The suit's lifting arms are hollow: two 1 mm aluminium cheeks, 28 mm apart inside. I need the piece that joins the cheeks along the sloping lower edge.

That edge is straight for 382 mm. Measured from its upper end, both cheeks have 3.4 mm holes at 22, 104, 186, 268 and 350 mm, each 6 mm in from the edge, for M3 screws from outside. A 3.5 mm cable runs along inside the arm and must get out through the underside between the last two holes. Each arm carries 75 N at its tip and may catch 50 N sideways there, so the cheeks must not buckle or shift against each other. Every gram hangs far out in front of the wearer. Two per suit, forty a year.

Screws need depth only where they sit, and between them the strip just has to hold two thin sheets apart. So it is milled from 6061-T6 bar as a 1.2 mm web, 366 mm long and 28 wide, with a pair of lugs at each screw station.

Each lug is 7 mm long, 8.5 wide and 10 high, with an M3 thread 6 mm deep at the height of the cheek's hole. Between the two lugs of a pair 11 mm stay open, which lets the cable run straight through.

A slot 48 x 11 mm in each of the four fields takes out weight, and the last one is the cable's way out. The web left beside the slots, 8.5 mm on each side, still ties the stations together against sideways load. The web lies flush with the cheeks' edges.

The model, in CadQuery:

```python
"""Bottom strip: x runs down the cheeks' edge and starts 2 mm from its upper end; z points from the edge into the arm."""

import cadquery as cq

SIDES = {-1: "right", 1: "left"}
PITCH = {3: 0.5, 4: 0.7, 5: 0.8, 6: 1, 8: 1.25}
ARM_W = 30
CHEEK_T = 1
ARM_IN = ARM_W - 2 * CHEEK_T
STRIP_T, STRIP_WEB, STRIP_RIB, STRIP_LUG, STRIP_SCREW = 10, 1.2, 7, 8.5, 6
BOTTOM_STRIP = (366, [20 + 82 * k for k in range(5)])


def drill(body, points, side, d, deep):
    holes = (
        cq.Workplane("XZ", origin=(0, side * ARM_IN / 2, 0))
        .pushPoints(points)
        .circle(d / 2)
        .extrude(side * deep)
    )
    return body.cut(holes)


def tap(body, points, side, d, deep):
    """Blind tapped holes, drilled two pitches deeper."""
    body = drill(body, points, side, d, deep)
    return drill(body, points, side, d - PITCH[d], deep + 2 * PITCH[d])


def arm_strip(long, stations, slot):
    """A thin web with a tapped lug at each screw and a slot between the pairs of lugs."""
    slots = (
        cq.Workplane("XY")
        .pushPoints([((a + b) / 2, 0) for a, b in zip(stations, stations[1:])])
        .slot2D(slot, 11)
        .extrude(STRIP_WEB)
    )
    lugs = (
        cq.Workplane("XY")
        .pushPoints([(x, s * (ARM_IN - STRIP_LUG) / 2) for x in stations for s in SIDES])
        .box(STRIP_RIB, STRIP_LUG, STRIP_T, centered=(True, True, False))
    )
    strip = (
        cq.Workplane("XY")
        .box(long, ARM_IN, STRIP_WEB, centered=(False, True, False))
        .cut(slots)
        .union(lugs)
    )
    for s in SIDES:
        strip = tap(strip, [(x, STRIP_SCREW) for x in stations], s, 3, 6)
    return strip


result = arm_strip(*BOTTOM_STRIP, 48)
```
